- Pitch control on the right half of a drone's tailplane; travel 20 degrees each way.
- Datum: the aircraft's centre plane, on the hinge line, which runs straight across.
- Room for it reaches from the drive coupling's face at 66 mm to the tailplane's tip at 286 mm.
- The coupling turns about the hinge line and drives the root end. Its flat tang, 2 mm thick, reaches 24 mm into the elevator, between 6 and 28 mm behind the line. It can give 0.37 N·m.
- Two bought hinges at 131 and 220 mm, with leaves 4.4 mm wide and 2.4 mm thick that reach 22 mm back.
- The surface continues the tailplane's section: about 12 mm thick at the line, with its trailing edge 51 mm behind.
- Air load at 25 m/s: 4.3 N, 25 mm behind the line.
- One right-hand piece for each aircraft, 600 a year.

All the torque enters at one end, so the piece must carry twist along 219 mm. Moulded foam alone is too soft for that. The air load's twist is 0.108 N·m at the root and falls to nothing at the tip. With a shear modulus of about 4 MPa and a torsion constant of about 6500 mm⁴, the tip would lag by 108 x 219 / (2 x 4 x 6500) = 0.45 rad or 26 degrees, more than the whole travel. So a carbon tube 4 x 2 mm, 205 mm long, is glued into a groove from below, 33 mm behind the line and from 68 mm outward, where it clears tang and hinges. With a shear modulus of about 4000 MPa and a torsion constant of 23.6 mm⁴ it brings the stiffness from 26 000 to about 120 000 N·mm². If foam and tube twist as one, that leaves a lag of 108 x 219 / (2 x 120 000) = 0.1 rad or about 6 degrees. The piece is only about 6 mm thick there, and a tube on the chord plane would have less than 1 mm of foam above it. It therefore lies 0.8 mm lower, just inside the underside, which leaves about 1.6 mm at the thinnest. The rest stays solid, as there is little to gain by coring something 12 mm thick. It parts on the chord plane.

The tang is the other critical spot. At the servo's full 0.37 N·m it presses with about 25 N on each half of its width, over 24 x 11 mm: 0.1 MPa, which a glued foam seat bears. Seat, groove and hinge slots open to the underside, so everything is glued in from below.

Two hinges are enough, because the coupling also carries the root.

The nose starts 0.6 mm behind the hinge line and is bevelled by 23 degrees on both faces, 3 beyond the travel. The outer end stops at 285 mm, 1 mm short of the tip.

The model, in build123d:

```python
"""Right elevator. x = 0 is the aircraft's centre plane, z = 0 the chord plane; y points forward, and the hinge line lies at y = -884."""

import math
from functools import cache
from build123d import *

SIDES = (1, -1)
DRAFT = 1  # degrees, on moulded faces
PLAY = 0.1  # glue line and slip fit
TAIL_Y = -935
EDGE = 3
TAIL_ROOT_X = 49.5
TAIL_NOSE_Y = -740
TAIL_THICK = 20
TAIL_TIP_ROWS = [(245, -763, 16), (262, -766, 15.5), (278, -771, 15), (293, -778, 14), (306, -788, 13), (316, -801, 12),
                 (322, -817, 10.5), (326, -835, 9), (328, -854, 7), (329, -874, 5), (330, -895, 3.5)]  # x, leading edge, thickness
ELEVATOR_Y, ELEVATOR_X, ELEVATOR_END, ELEVATOR_HINGES = -884, 66, 285, (131, 220)
HINGE_GAP = 0.6
SERVO = (31.1, 28.5, 13)
LID = 1.5
HINGE, HINGE_NOTCH = (4.4, 22, 2.4), 6  # hinge point: width and knuckle, reach, thickness of its shanks
TANG = (24, 6, 28, 2)  # of the drive coupling: reach into the foam, from and to behind the hinge, thickness
STIFFENER, STIFFENER_TOP = (4, 68, 205, 33), 1.2  # carbon tube against twist: diameter, inner end, length, distance behind the hinge; its top above the chord plane


def along(rows, at):
    """The row whose first number is at, on curves that pass through the given rows and never overshoot them."""
    rates = [[(v - u) / (b[0] - a[0]) for u, v in zip(a, b)] for a, b in zip(rows, rows[1:])]
    slopes = [rates[0], *([2 * p * q / (p + q) if p * q > 0 else 0 for p, q in zip(a, b)] for a, b in zip(rates, rates[1:])), rates[-1]]
    k = next((k for k in range(len(rates)) if (at - rows[k][0]) * (at - rows[k + 1][0]) <= 0), len(rates) - 1)
    h = rows[k + 1][0] - rows[k][0]
    t = (at - rows[k][0]) / h
    return [(1 + 2 * t) * (1 - t) ** 2 * a + t * (1 - t) ** 2 * h * p + t * t * (3 - 2 * t) * b + t * t * (t - 1) * h * q
            for a, b, p, q in zip(rows[k], rows[k + 1], slopes[k], slopes[k + 1])]


def evenly(rows, count):
    """So many rows at even steps along the outline: a loft through uneven sections bulges."""
    run = [0]
    for a, b in zip(rows, rows[1:]):
        run.append(run[-1] + math.hypot(b[0] - a[0], max(abs(v - u) for u, v in zip(a[1:], b[1:]))))
    table = [(s, *row) for s, row in zip(run, rows)]
    return [rows[0], *(along(table, run[-1] * k / (count - 1))[1:] for k in range(1, count - 1)), rows[-1]]


def tail_section(x, nose, thick, tail=TAIL_Y, edge=EDGE, half=0):
    """Symmetric aerofoil at x, about z = 0; half is 1 or -1 for the part above or below its chord."""
    poles = [(0, 0), (0, 0.38 * thick), (0.22, 0.71 * thick), (0.6, 0.46 * thick), (1, edge / 2)]
    flanks = [Edge.make_bezier(*[(x, nose + share * (tail - nose), way * z) for share, z in poles]) for way in ((half,) if half else SIDES)]
    if half:
        return Wire([*flanks, Edge.make_line((x, tail, half * edge / 2), (x, tail, 0)), Edge.make_line((x, tail, 0), (x, nose, 0))])
    return Wire([*flanks, Edge.make_line((x, tail, -edge / 2), (x, tail, edge / 2))])


@cache
def tailplane_form(half=0):
    """Right tailplane, about z = 0; half is 1 for its upper half."""
    tip = [tail_section(*row, half=half) for row in evenly(TAIL_TIP_ROWS, 14)]
    with BuildPart() as form:
        add(Solid.make_loft([tail_section(TAIL_ROOT_X, TAIL_NOSE_Y, TAIL_THICK, half=half), tip[0]], ruled=True))
        add(Solid.make_loft(tip))
    return form.part


SLOPE = math.tan(math.radians(DRAFT))


def outline(plane, points, radius=0):
    """A polygon on the plane, its corners rounded."""
    with BuildSketch(plane) as sketch:
        Polygon(*points, align=None)
        if radius:
            fillet(sketch.vertices(), radius)
    return sketch.sketch


def window(plane, u0, u1, v0, v1, radius=0):
    """A rectangle on the plane, by its limits."""
    return outline(plane, [(u0, v0), (u1, v0), (u1, v1), (u0, v1)], radius)


def drafted(sketch, length, angle=DRAFT):
    """The sketch drawn out along its normal, or back if length is negative. It narrows by the angle; a pocket widens, by a negative one."""
    solids = []
    for face in sketch.faces():
        way = face.normal_at() * math.copysign(1, length)
        prism = Solid.extrude(face, way * abs(length))
        walls = [wall for wall in prism.faces() if abs(wall.normal_at().dot(way)) < 0.5]
        solids.append(prism.draft(walls, Plane(face.center(), z_dir=way), angle))
    return Part(solids)


class Hinge:
    """The frame of a control surface: x along its hinge line, y forward, z into the foam from the side that its slots open to, here upward."""

    def __init__(self, origin, axis, forward, inward, lid=0):
        self.origin, self.axis, self.forward, self.inward = (Vector(v) for v in (origin, axis, forward, inward))
        self.holder_z = LID - lid  # this and the next value place a servo in other control surfaces; not used here
        self.servo_z = self.holder_z + SERVO[2] / 2

    def point(self, x=0, y=0, z=0):
        return self.origin + self.axis * x + self.forward * y + self.inward * z

    def level(self, x=0, y=0, z=0):
        """For what is the same fore and aft."""
        return Plane(self.point(x, y, z), x_dir=self.axis, z_dir=self.inward)

    def ahead(self, x=0, y=0, z=0):
        """For what is the same inside and out."""
        return Plane(self.point(x, y, z), x_dir=self.axis, z_dir=self.axis.cross(self.forward))

    def across(self, x=0, y=0, z=0):
        """For what is the same on both flanks."""
        return Plane(self.point(x, y, z), x_dir=self.forward.cross(self.inward), z_dir=self.inward)


def elevator_hinge(side=1, height=0):
    return Hinge((0, ELEVATOR_Y, height), (side, 0, 0), (0, 1, 0), (0, 0, 1))


def hinge_slots(hinge, stations):
    """Slots for hinge points, open to the underside, and notches right through for their knuckles."""
    width, reach, thick = HINGE
    with BuildPart() as slots:
        for x in stations:
            add(drafted(window(hinge.level(x, 0, thick / 2), -width / 2, width / 2, -reach - 0.3, reach + 0.3), -20, -DRAFT))
            add(drafted(window(hinge.level(x, 0, 14), -width / 2 - PLAY, width / 2 + PLAY, -HINGE_NOTCH, HINGE_NOTCH), -30, -DRAFT))
    return slots.part


def surface_blank(hinge, start, end, travel):
    """All that a control surface is cut from: its nose is bevelled to swing so far, its ends are drafted both ways."""
    bevel, high = math.tan(math.radians(travel + 3)), 16
    nose = Plane(hinge.point(start), x_dir=hinge.forward, z_dir=hinge.forward.cross(hinge.inward))
    ends = Plane(hinge.point(), x_dir=hinge.axis, z_dir=hinge.axis.cross(hinge.inward))
    lean = high * SLOPE
    with BuildPart() as blank:
        extrude(outline(nose, [(-HINGE_GAP, 0), (-HINGE_GAP - high * bevel, high), (-120, high), (-120, -high), (-HINGE_GAP - high * bevel, -high)]), 600, both=True)
        extrude(outline(ends, [(start, 0), (start + lean, high), (end - lean, high), (end, 0), (end - lean, -high), (start + lean, -high)]),
                200, both=True, mode=Mode.INTERSECT)
    return blank.part


def handed(part, side):
    """The right-hand part, or its mirror image."""
    if side > 0:
        return part
    with BuildPart() as left:
        add(part)
        mirror(about=Plane.YZ, mode=Mode.REPLACE)
    return left.part


@cache
def elevator_rooms():
    reach, first, last, thick = TANG
    seat = drafted(window(Plane.XY.offset(thick / 2), ELEVATOR_X - 1, ELEVATOR_X + reach + 0.2, ELEVATOR_Y - last - 0.2, ELEVATOR_Y - first + 0.2), -10, -DRAFT)
    d, start, length, back = STIFFENER
    half = (d + PLAY) / 2
    groove = drafted(window(Plane.XY.offset(STIFFENER_TOP), start - PLAY, start + length + PLAY, ELEVATOR_Y - back - half, ELEVATOR_Y - back + half), -10, -DRAFT)
    return Part([*hinge_slots(elevator_hinge(), ELEVATOR_HINGES).solids(), *seat.solids(), *groove.solids()])


side = 1

with BuildPart() as elevator:
    add(tailplane_form())
    add(surface_blank(elevator_hinge(), ELEVATOR_X, ELEVATOR_END, 20), mode=Mode.INTERSECT)
    add(elevator_rooms(), mode=Mode.SUBTRACT)

result = handed(elevator.part, side)
```
